- Front half of the cover on a robot's left forearm. A rear half meets it on the arm's middle plane.
- Datum: the elbow axis, which runs fore and aft. x runs down the hanging arm, y outward, z forward.
- The forearm folds inward, 0 to 100°, and with the elbow it turns ±90° about x against the upper arm. The upper arm's cover ends at x = −30; the hand begins at x = 124.5.
- An elbow cover reaches into this one and stays behind as the forearm folds: a tube of radius 32 from the upper arm, rounded off about the elbow's centre and flattened there to z = ±23, inside the frame. The leads leave it at about x = 26, y = −18.
- Inside is a metal frame, 32 wide, front face at z = 27, with M3 threads at x = 53, y ±8.
- Beside the frame, leads loop out to about y = 32 and must stay free.
- A touch sensor is stuck to the inside; a soft pad, stuck on later, hides part of the front.
- Visitors grip it; it must not pinch or show a gap at the seam.
- Indoors. 1,000 a year.

Folding shapes this cover more than anything else. On the inner side it is cut away along a slope, from the elbow down to about x = 70, so that the upper arm finds room there. From x = 48 on, a floor about 2 mm thick closes that hollow. If it began at x = 40, it would hit the upper arm's cover at about 95° of fold with the forearm turned 45°, and at 100° would overlap it by some 4 mm. Begun at x = 48, its end stands 41 mm from the upper arm's middle line at 100°, and that cover reaches out 40 mm at most. Turned 90°, the edge of a straight cut would touch that cover too, by about 1 mm. So from x = 20 to the floor, the edge lies 3 to 4 mm farther back. The touch sensor reaches its full width of 48 mm at x = 26, and would stand 0.3 mm past the edge there. So stick it on 5 mm nearer the hand, where it stays 1 mm behind the edge.

The floor alone would let fingers reach the leads and be pinched: with the arm straight, 26 mm stay open between its end and the elbow cover, and folding closes them to 9 mm. So a strip of stretch fabric spans this gap, from the seam to z = 23 so that it passes inside the frame. The strip is glued to the inside of the floor and, at about x = 16, y = −28 with the arm straight, to the elbow cover, so that the leads stay behind it. Folding draws it in and stretches it from 32 to 58 mm, so take a fabric that stretches to twice its length. Between the strip's free edge and this cover's front wall, 5 to 8 mm stay open, which a child's finger could enter. The elbow's drive must also give way when something is caught there.

Elsewhere it is a smooth barrel, up to 86 mm wide and 36 deep, with a 2.5 mm wall. That leaves some 5 mm outside the looping leads. It runs from x = −24 to 123.5, 6 mm short of the upper arm's cover and 1 mm short of the hand.

Such a curved shell is injection moulded, in PC-ABS for toughness, and parted on the seam. Tongues 1.1 mm thick stand 1.5 mm past the seam, inside the rear half, which keeps the edges flush and blocks the view in. Along the floor, edges that only butt could show a gap in the hollow, so there is a tongue there too, 1 mm thick since the floor is thinner. It begins 2 mm from the floor's end, and is broken from x = 68 to 70, where the floor runs into the wall.

The mould's two halves also shut on each other beside the floor's end. As drawn, this end leans only 1°, so they would rub there and in time leave flash. Have the toolmaker lean it 3°, from x = 48 at the seam to 49.5 at the front wall.

The rear half's designer is asked for the same cut and floor, a fabric strip like this one, and rebates 1.8 mm deep for these tongues: along the floor from x = 49.7 to 68.3, 1.2 mm into it from the inside, and in the inner side's wall from x = 69.7 on.

Two wells reach down to the frame at z = 27. Their screws go in from outside, and the pad covers them. A shallow ring groove marks a 30 mm cap over the elbow.

CAD program (build123d, mm):

```python
"""Left forearm front."""

import math
from bisect import bisect
from functools import cache
from itertools import accumulate
from build123d import *

CUT = Mode.SUBTRACT
CLEAR = {2: 2.4, 3: 3.4, 4: 4.5, 5: 5.5, 6: 6.6, 12: 12.5}
DRAFT, SEAM = 1.0, 0.3  # mould draft, and the spare room in a rear half's rebate beyond the tongue's ends and edge
ARM_WALL = 2.5
LAP_PLAY = 0.1
FORE_L = 124
BALL_R, BALL_NECK, BALL_END, BALL_SLOT = 45, 34, -39, 22.5
BALL_NECK_WALL = 1.8  # it clears the fork's corners
UPPER = [(24, -23, 30, -24, 24, 2.6), (36, -30, 34, -28, 28, 2.6), (48, -34, 37, -32, 32, 2.6), (64, -39, 37, -35, 35, 2.6), (110, -39, 36, -36, 36, 2.6), (186, -38, 36, -36, 36, 2.5)]
FORE = [(-30, -38, 37, -31, 31, 3.2), (-5, -42, 42, -34, 34, 3.4), (20, -43, 43, -35, 35, 3.4), (65, -43, 43, -36, 36, 3), (95, -40, 40, -35, 35, 2.6), (130, -34, 35, -34, 34, 2.2)]
CAP_D, LINE = 30, (1.6, 0.6)  # the round caps on shoulder and elbow, and the width and depth of their seams: they are moulded with their covers
CREASE = [(50, 24), (74, -26)]  # it slants across the top of each upper arm
ARM_LAP, BALL_ARC = 1.5, (157, 216)  # each front cover's tongue
LAP_SPANS = {"upper": [(-1, 52, 150), (1, 52, 170)], "fore": [(-1, 70, 120), (1, -18, 120)], "hand": [(-1, 5, 50), (1, 5, 50)]}  # side, from, to
SHEET = 3
STEEL = 4
U_PLAY = 0.6  # how much wider the U brackets are than the lift and elbow servos inside them, since their bent width scatters by 0.55; the rear leg's screws draw them shut
LIFT_SERVO = (20, 62, 21, 23)
ELBOW_SERVO = (17, 32, 16, 24)
COVER_SCREWS = {"ball": ([(-8, -27), (8, -27)], [(0, -32), (0, -19)]), "upper": ([(x, y) for x in (68, 98) for y in (-10.5, 10.5)], [(83, -9), (83, 9)]), "fore": ([], [(53, -8), (53, 8)])}
HAND = [(-4, -34, 34, -35, 35, 2.1), (15, -34, 34, -32, 37, 2.3), (35, -37, 37, -27, 41, 2.7), (55, -39, 39, -17, 43, 3.2), (72, -39, 39, -5, 45, 3.6), (92, -37, 37, 10, 45, 3.6)]
HAND_SLOPE = 0.3
FRONT = Rot(90, 0, 0)  # x across, y up, z toward the viewer


def polar(r, angle):
    return r * math.cos(math.radians(angle)), r * math.sin(math.radians(angle))


def outline(corners, z=0, grow=0):
    """A closed wire through corners (x, y) or (x, y, radius), moved outward by grow."""
    points = [Vector(c[0], c[1], z) for c in corners]
    hand = math.copysign(1, sum(a.cross(b).Z for a, b in zip(points, points[1:] + points[:1])))
    stations = []
    for k, p in enumerate(points):
        a, b = (p - points[k - 1]).normalized(), (points[(k + 1) % len(points)] - p).normalized()
        turn = math.atan2(a.cross(b).Z, a.dot(b))
        p = p + Vector(a.Y + b.Y, -a.X - b.X) * (hand * grow / (1 + a.dot(b)))
        r = corners[k][2] + grow * hand * math.copysign(1, turn) if len(corners[k]) > 2 and corners[k][2] else 0
        reach = r * math.tan(abs(turn) / 2)
        stations.append((p - a * reach, p + (b - a).normalized() * r * (1 / math.cos(turn / 2) - 1), p + b * reach) if r else (p, p, p))
    edges = []
    for (start, middle, end), following in zip(stations, stations[1:] + stations[:1]):
        if (end - start).length > 1e-6:
            edges.append(Edge.make_three_point_arc(start, middle, end))
        if (following[0] - end).length > 1e-6:
            edges.append(Edge.make_line(end, following[0]))
    return Wire(edges)


def prism(corners, z0, z1, draft=0, grow=0):
    """An outline drawn from z0 to z1; it widens on the way by the draft angle."""
    if not draft:
        return Solid.extrude(Face(outline(corners, z0, grow)), (0, 0, z1 - z0))
    return Solid.make_loft([outline(corners, z0, grow), outline(corners, z1, grow + abs(z1 - z0) * math.tan(math.radians(draft)))], ruled=True)


def peg(d, z0, z1, x=0, y=0, draft=0):
    """A round of diameter d at z0; it widens toward z1 by the draft angle."""
    plane, h = Plane((x, y, z0), x_dir=(1, 0, 0), z_dir=(0, 0, z1 - z0)), abs(z1 - z0)
    return Solid.make_cone(d / 2, d / 2 + h * math.tan(math.radians(draft)), h, plane) if draft else Solid.make_cylinder(d / 2, h, plane)


def block(x0, x1, y0, y1, z0, z1):
    return Solid.make_box(abs(x1 - x0), abs(y1 - y0), abs(z1 - z0), Plane((min(x0, x1), min(y0, y1), min(z0, z1))))


def zone(r, low=-66, high=66):
    """The slice of a ball between two latitudes."""
    arc = [(x, 0, z) for x, z in (polar(r, low + (high - low) * k / 24) for k in range(25))]
    ends = [arc[-1], (0, 0, arc[-1][2]), (0, 0, arc[0][2]), arc[0]]
    edges = [Edge.make_spline(arc, [(-z, 0, x) for x, y, z in (arc[0], arc[-1])]), *(Edge.make_line(a, b) for a, b in zip(ends, ends[1:]) if math.dist(a, b) > 1e-6)]
    return Solid.revolve(Face(Wire(edges)), 360, Axis.Z)


def sector(r, a0, a1, z0, z1):
    """A slice of a disc between two azimuths."""
    return Solid.make_cylinder(r, abs(z1 - z0), Plane((0, 0, min(z0, z1)), x_dir=(*polar(1, a0), 0), z_dir=(0, 0, 1)), a1 - a0)


def round_lap(r, wall, arcs, z0, z1, tongue):
    """Arcs of a tongue on the inner half of a round rim, or of the rebate that takes it."""
    outer, inner = (r - wall / 2 - LAP_PLAY / 2, r - wall + LAP_PLAY) if tongue else (r - wall / 2 + LAP_PLAY / 2, r - wall - 1)
    spare = 0 if tongue else math.degrees(SEAM / r)
    return [sector(outer, a0 - spare, a1 + spare, z0, z1) - peg(2 * inner, -50, 50) for a0, a1 in arcs]


def well(x, y, floor, side, m, t=ARM_WALL, reach=60):
    """A screw well that opens to one side: its boss, and its pocket with the screw hole."""
    bore = 2 * m + 1
    return peg(bore + 3.2, floor, floor + side * reach, x, y, DRAFT), [peg(bore, floor + side * t, floor + side * (reach + 5), x, y, DRAFT), peg(CLEAR[m], floor - side * 0.5, floor + side * (t + 1), x, y, DRAFT)]


def boss(x, y, seat, end, d=2.9):
    """A boss for a thread-forming screw, from its seat toward the wall, and its pilot hole."""
    side = math.copysign(1, end - seat)
    return peg(2.1 * d, seat, end + side * 8, x, y, DRAFT), peg(0.8 * d + 0.02 * abs(end - seat) / 2, seat - side * 0.5, end, x, y, -0.6)


def limb_section(x, y0, y1, z0, z1, n, mid, slope, side):
    """The outline across X at x: y0 to y1 wide at height mid, z0 to z1 high. n: 2 an ellipse, 3 full, 6 nearly square; (above, below) if they differ. Both halves lean in from mid by slope, the draft."""
    y, half, edges = (y0 + y1) / 2, (y1 - y0) / 2, []
    for high, power in zip((z1 - mid, z0 - mid), n if isinstance(n, tuple) else (n, n)):
        if abs(high) < 1e-6:
            edges.append(Edge.make_line((x, y1, mid), (x, y0, mid)))
            continue
        lean = min(slope * abs(high), 0.6 * half)
        turns = [k * math.pi / 400 for k in range(401)]
        rise = [abs(math.sin(t)) ** (2 / power) if 0 < k < 400 else 0 for k, t in enumerate(turns)]
        fine = [Vector(x, y + (half - lean * r) * math.copysign(abs(math.cos(t)) ** (2 / power), math.cos(t)), mid + high * r) for t, r in zip(turns, rise)]
        run = [0, *accumulate((b - a).length for a, b in zip(fine, fine[1:]))]
        spots = [(bisect(run, s := run[-1] * k / 12) - 1, s) for k in range(1, 12)]
        points = [fine[0], *(fine[i] + (fine[i + 1] - fine[i]) * ((s - run[i]) / (run[i + 1] - run[i])) for i, s in spots), fine[-1]]
        ways = [Vector(0, -lean, way * high).normalized() * (run[-1] / 12) for way in (1, -1)]
        edges.append(Edge.make_spline(points, ways, parameters=list(range(13)), scale=False))
    return Wire([edges[side < 0], Edge.make_line((x, y0, mid), (x, y1, mid))] if side else edges)


def even(rows):
    """Rows at even steps, on curves that pass through the given ones and never overshoot them: a loft through uneven sections bulges."""
    flat = [(*r[:5], *(r[5] if isinstance(r[5], tuple) else (r[5], r[5])), r[6]) for r in rows]
    steps = [math.hypot(b[0] - a[0], max(abs(v - u) for u, v in zip(a[1:5], b[1:5]))) for a, b in zip(flat, flat[1:])]
    rates = [[(v - u) / h for u, v in zip(a, b)] for a, b, h in zip(flat, flat[1:], steps)]
    slopes = [rates[0], *([2 * p * q / (p + q) if p * q > 0 else 0 for p, q in zip(a, b)] for a, b in zip(rates, rates[1:])), rates[-1]]
    out, count = [], 14
    for i in range(count):
        s, k = i * sum(steps) / (count - 1), 0
        while k < len(steps) - 1 and s > steps[k]:
            s, k = s - steps[k], k + 1
        t, h = s / steps[k], steps[k]
        r = [(1 + 2 * t) * (1 - t) ** 2 * a + t * (1 - t) ** 2 * h * p + t * t * (3 - 2 * t) * b + t * t * (t - 1) * h * q for a, b, p, q in zip(flat[k], flat[k + 1], slopes[k], slopes[k + 1])]
        out.append((*r[:5], (r[5], r[6]), r[7]))
    return out


def limb(rows, wall=0.0, side=0, slope=0.0):
    """A smooth solid along X through rows (x, y0, y1, z0, z1, n), parted on z = slope * x. With wall: the room inside. side 1 or -1 gives one half; a room reaches 1 past the parting."""
    rows = [(*r, slope * r[0]) for r in rows]
    if wall:
        lean = lambda k, i: (rows[min(k + 1, len(rows) - 1)][i] - rows[max(k - 1, 0)][i]) / (rows[min(k + 1, len(rows) - 1)][0] - rows[max(k - 1, 0)][0])
        rows = [(r[0], *(r[i] + wall * math.hypot(1, lean(k, i)) * (1 if i % 2 else -1) for i in range(1, 5)), r[5], r[6] - side) for k, r in enumerate(rows)]
    return Solid.make_loft([limb_section(*r, math.tan(math.radians(1.5)), side) for r in even(rows)])


def lying_globe(r):
    return Rot(0, 90, 0) * zone(r)


LEG = {"ball": LIFT_SERVO[3] + STEEL, "upper": LIFT_SERVO[2] + SHEET, "fore": ELBOW_SERVO[3] + SHEET}  # outer faces of the brackets' front legs
SCOOP = [(41, -30), (80, -44.4), (80, -62), (43, -62)]  # the floor of the hollow in the crook of the arm; a strip of stretch fabric is glued inside it
SCOOP_TOP = [(38, -28.9), *SCOOP[1:3], (40, -62)]  # both begin short of x = 48, where the forearm's window cuts the floor's end
FLOOR_LAP = (50, 68, 1.0)  # the floor's tongue: from, to, thickness
PILOT_END = {"ball": 33, "upper": 32.5}


def half_space(side, past=0):
    return block(-300, 300, -300, 300, -side * past, side * 100)


@cache
def cover_body(link, side, inset=0.0):
    if link == "fore":
        scoop = Solid.make_loft([outline(SCOOP, -side * 2, inset - ARM_WALL), outline(SCOOP_TOP, side * 60, inset - ARM_WALL + 1.1)], ruled=True)
        return limb(FORE, inset, side) - scoop if inset else limb(FORE, 0, side)
    if link == "upper":
        hood = (Rot(0, 0, 200) * zone(BALL_R - ARM_WALL - 0.7 - inset, -50, 50)) & half_space(side, 0.5 if inset else 0)
        return limb(UPPER, inset, side).fuse(hood)
    neck = FRONT * peg(2 * (BALL_NECK - min(inset, BALL_NECK_WALL)), 0, 50)
    return (FRONT * Rot(0, 0, -90 * side) * zone(BALL_R - inset, -75, 70)).fuse(Rot(0, 90 * side, 0) * neck) & half_space(side, 1 if inset else 0)


def cover_windows(link, side, draft=DRAFT, grow=0):
    """Ends and openings that the outside of the mould forms."""
    cut = lambda corners: prism(corners, -side * 2, side * 60, draft, grow)
    if link == "ball":
        return [cut([(-60, BALL_END), (-60, -70), (60, -70), (60, BALL_END)])]
    if link == "upper":
        top = cut([(37, -60), (37, 4), (-16, 8, 6), (-60, 24), (-60, -60)])
        return [top, peg(82 + 2 * grow, side * (BALL_SLOT - 1), side * 60, draft=draft + 1), cut([(156, -60), (156, -36), (175, -18, 10), (175, 60), (210, 60), (210, -60)])]
    # From x = 20 to the floor's end at 48 the forearm's slope is set back, clear of the upper arm's cover
    return [cut([(-24, 60), (-24, -11, 8), (10, -22.2, 20), (20, -22.4, 20), (48, -31, 1), (48, -35), (78, -46), (78, -60), (-50, -60), (-50, 60)]), cut([(FORE_L - 0.5, -60), (FORE_L - 0.5, 60), (150, 60), (150, -60)])]


def floor_lap(tongue):
    """The tongue on the inner half of the hollow's floor, or the rebate that takes it."""
    (x0, x1, t), ((xa, ya), (xb, yb)) = FLOOR_LAP, SCOOP[:2]
    slope, spare = (yb - ya) / (xb - xa), 0 if tongue else SEAM
    high, low = (-LAP_PLAY, -LAP_PLAY - t) if tongue else (1, -2 * LAP_PLAY - t)  # from the floor's inner face
    at = lambda x, d: (x, ya + slope * (x - xa) + d * math.hypot(1, slope))
    return [prism([at(x0 - spare, low), at(x1 + spare, low), at(x1 + spare, high), at(x0 - spare, high)], -ARM_LAP - spare, 0.3)]


def lap(link, tongue):
    """The tongues that stand out of a front half's seam, on the inner half of its wall, or the rebates that take them."""
    spare = 0 if tongue else SEAM
    if link == "ball":
        return round_lap(BALL_R, ARM_WALL, [BALL_ARC], -ARM_LAP - spare, 0.3, tongue)
    rows, slope = {"upper": (UPPER, 0), "fore": (FORE, 0), "hand": (HAND, HAND_SLOPE)}[link]
    seams = limb(rows, 0, 1, slope).edges().filter_by(lambda e: e.bounding_box().size.X > 50).sort_by(Axis.Y)
    depths = ((ARM_WALL + LAP_PLAY) / 2, ARM_WALL - LAP_PLAY) if tongue else ((ARM_WALL - LAP_PLAY) / 2, ARM_WALL + 1)
    bands = {side: Face.make_surface_from_curves(*(Pos(0, -side * d, 0.3) * edge for d in depths)) for side, edge in ((-1, seams[0]), (1, seams[-1]))}
    return [Solid.extrude(bands[side], (0, 0, -0.3 - ARM_LAP - spare)) & block(x0 - spare, x1 + spare, -99, 99, -99, 99) for side, x0, x1 in LAP_SPANS[link]] + (floor_lap(tongue) if link == "fore" else [])


def cover_notches(link, side, draft=DRAFT):
    """The ball's slot, in which the upper arm swings."""
    return [prism([(0, 0), (-60, 32), (-60, 60), (60, 60), (60, -60), (29, -60), (29, -4)], -side * 2, side * BALL_SLOT, -draft, 0.4)] if link == "ball" else []


def cover_lines(link, side):
    """The seam round a joint's cap, or the upper arm's crease."""
    w, deep = LINE
    if link == "upper":
        stencil = prism([*CREASE, *((x + w, y) for x, y in CREASE[::-1])], side * 15, side * 40)
    else:
        stencil = peg(CAP_D + 2 * w, side * 25, side * 50) - peg(CAP_D, -60, 60)
    return [stencil - (lying_globe(BALL_R - deep) if link == "ball" else limb(UPPER if link == "upper" else FORE, deep, side))]


def cover_fixings(link, side):
    """Bosses, what the core cuts from them, and what the cavity cuts."""
    inside, outside = COVER_SCREWS[link]
    if side > 0 and inside:
        found = [boss(x, y, LEG[link], PILOT_END[link]) for x, y in inside]
        return [post for post, pilot in found], [pilot for post, pilot in found], []
    found = [well(x, y, side * LEG[link] - U_PLAY * (side < 0), side, 3, reach=25) for x, y in outside]
    return [post for post, cuts in found], [], [cut for post, cuts in found for cut in cuts]


@cache
def arm_cover(link, side):
    posts, pilots, pockets = cover_fixings(link, side)
    with BuildPart() as p:
        add(cover_body(link, side))
        add(cover_body(link, side, ARM_WALL), mode=CUT)
        add([post & cover_body(link, side, ARM_WALL / 2) for post in posts])
        add(lap(link, side > 0), mode=Mode.ADD if side > 0 else CUT)
        for cut in cover_windows(link, side) + cover_notches(link, side) + cover_lines(link, side) + pilots + pockets:
            add(cut, mode=CUT)
    return p.part


result = arm_cover('fore', 1)
```
